- Middle link of a servo's gear train; 20,000 a year, greased.
- Datum: its axis, z 0 at the wheel's lower face, mm. Both mating gears lie on the +y side, 14.1 away.
- Runs free on a fixed 2.5 pin, between a boss 5.1 across ending at z 5.7 and an upper seat at z 17.8.
- A fixed bridge stands beneath: 9.6 across, centred at y 0.9, reaching z 2.6. The gear must turn round it.
- Driven by an acetal pinion: 10 teeth, module 0.6, 25°, shift +0.2, z −0.4 to 3.1. Ratio 3.7:1, backlash 0.08.
- Drives a PBT wheel: 37 teeth, module 0.6, 22.5°, shift −0.25, z 12.1 to 17.5. Ratio 3.7:1.
- Between z 3.7 and 12.1 another gear's teeth pass 7.9 from the axis.
- 0.21 N m at stall.

Wheel and pinion lie far apart in height, with a fixed bridge in the way below. The gear is therefore a bell: the 37-tooth wheel forms its rim, and the 10-tooth pinion stands on its roof.

The bell's outer radius is 7.6 mm, 0.3 mm inside the passing teeth. Its wall is about 1.5 mm, which leaves at least 0.4 mm round the off-centre bridge. A hub hangs down inside to the boss, so the bore is 11.8 mm long and the gear tilts little on its pin. End float is 0.3 mm.

The pinion's teeth carry about 70 N at stall on module 0.6, too much for an unfilled plastic with margin, so I use glass-filled nylon. It is injected through a diaphragm at the end of the bore, which leaves no weld line in the teeth. A drill removes the diaphragm, and the bore is reamed to 2.53 mm.

The model, in CadQuery:

```python
"""Second gear."""

import math
import cadquery as cq

SHOW_DRAFT = 1
LEAD_IN, BLEND = 0.3, 0.5
STAGE_2 = dict(module=0.6, pinion=10, wheel=37, shift=0.2, pressure_angle=25, backlash=0.08)
STAGE_3 = dict(module=0.6, pinion=10, wheel=37, shift=0.25, pressure_angle=22.5, backlash=0.05)
PINION_BACKLASH = 0.02


def run(height, draft):
    """How far a drafted wall leans over that height."""
    return height * math.tan(math.radians(draft))


GEAR_2_Z, WHEEL_2_W, BELL_H, PINION_3_W = 40.5, 2.8, 11.7, 5.8
BELL_R, BELL_WALL, HUB_R = 7.6, 1.7, 3
PIN_D = 2.5
PIN_PLAY = 0.03  # the gears' bores are reamed
BRIDGE_BOSS_Z = 46.2


def turned(points):
    """Round feature about the z axis. A point is (radius, z), or (radius, z, blend) at a rounded corner."""
    corners = [point[:2] for point in points]
    half = cq.Sketch().polygon([*corners, corners[0]])
    for radius, z, blend in (point for point in points if len(point) == 3):
        half = half.reset().vertices(cq.selectors.NearestToPointSelector((radius, z, 0))).fillet(blend)
    return cq.Workplane("XZ").placeSketch(half.reset()).revolve(360, (0, 0, 0), (0, 1, 0))


def bore(d, mouth, floor):
    """A hole from z = mouth to z = floor, with a lead-in at its mouth."""
    r, lead = d / 2, math.copysign(LEAD_IN, floor - mouth)
    return turned([(0, mouth), (r + LEAD_IN, mouth), (r, mouth + lead), (r, floor), (0, floor)])


def teeth(stage, count, shift, backlash, first, z):
    """Involute outline at height z with full round roots; one tooth is centred on the angle first."""
    module, alpha, pitch = stage["module"], math.radians(stage["pressure_angle"]), 360 / count
    base_r = module * count / 2 * math.cos(alpha)
    tip_r, root_r = module * (count / 2 + 1 + shift), module * (count / 2 - 1.25 + shift)

    def roll(r):
        return math.acos(min(base_r / r, 1))

    def half(r):
        return (math.pi / 2 + 2 * shift * math.tan(alpha) - backlash / module) / count + math.tan(alpha) - alpha - math.tan(roll(r)) + roll(r)

    def polar(r, angle):
        return r * math.cos(math.radians(angle)), r * math.sin(math.radians(angle))

    def flank(r, side, middle):
        return polar(r, middle + side * math.degrees(half(r)))

    def bottom(r):
        """How deep the round goes that leaves both flanks tangentially at r."""
        gap = math.pi / count - half(r)
        return r * math.cos(gap) - r * math.sin(gap) * (1 - math.sin(gap + roll(r))) / math.cos(gap + roll(r))

    foot_r = min((root_r + module * k / 200 for k in range(200)), key=lambda r: abs(bottom(r) - root_r))
    radii = [foot_r + (tip_r - foot_r) * k / 7 for k in range(8)]
    outline = cq.Workplane("XY", origin=(0, 0, z)).moveTo(*flank(foot_r, -1, first))
    for k in range(count):
        middle = first + k * pitch
        outline = (
            outline
            .spline([flank(r, -1, middle) for r in radii[1:]], includeCurrent=True)
            .threePointArc(polar(tip_r, middle), flank(tip_r, 1, middle))
            .spline([flank(r, 1, middle) for r in radii[-2::-1]], includeCurrent=True)
            .threePointArc(polar(root_r, middle + pitch / 2), flank(foot_r, -1, middle + pitch))
        )
    return outline.close()


def pinion_teeth(stage, toward, z=0):
    """A stage's pinion, with a tooth toward its wheel."""
    return teeth(stage, stage["pinion"], stage["shift"], PINION_BACKLASH, toward, z)


def wheel_teeth(stage, toward, z=0):
    """A stage's wheel, with a gap toward its pinion."""
    return teeth(stage, stage["wheel"], -stage["shift"], stage["backlash"] - PINION_BACKLASH, toward + 180 / stage["wheel"], z)


hub_under, roof_under, inside_r = BRIDGE_BOSS_Z - GEAR_2_Z, BELL_H - BELL_WALL, BELL_R - BELL_WALL
lean = run(BELL_H, SHOW_DRAFT)

# The bell covers the bridge; its hub hangs down to the bridge's boss
bell = turned([(0, 0), (BELL_R + 2 * BLEND, 0), (BELL_R + 2 * BLEND, WHEEL_2_W), (BELL_R, WHEEL_2_W, BLEND),
               (BELL_R - lean, BELL_H, 2 * BLEND), (0, BELL_H)])
inside = turned([(0, 0), (inside_r + lean, 0), (inside_r, roof_under, BLEND), (HUB_R, roof_under, BLEND),
                 (HUB_R - lean, hub_under), (0, hub_under)])

gear = (
    wheel_teeth(STAGE_2, 90).extrude(WHEEL_2_W)
    .union(bell)
    .union(pinion_teeth(STAGE_3, 90, BELL_H).extrude(PINION_3_W))
    .cut(inside)
    .cut(bore(PIN_D + PIN_PLAY, hub_under, BELL_H + PINION_3_W))
)

result = gear
```
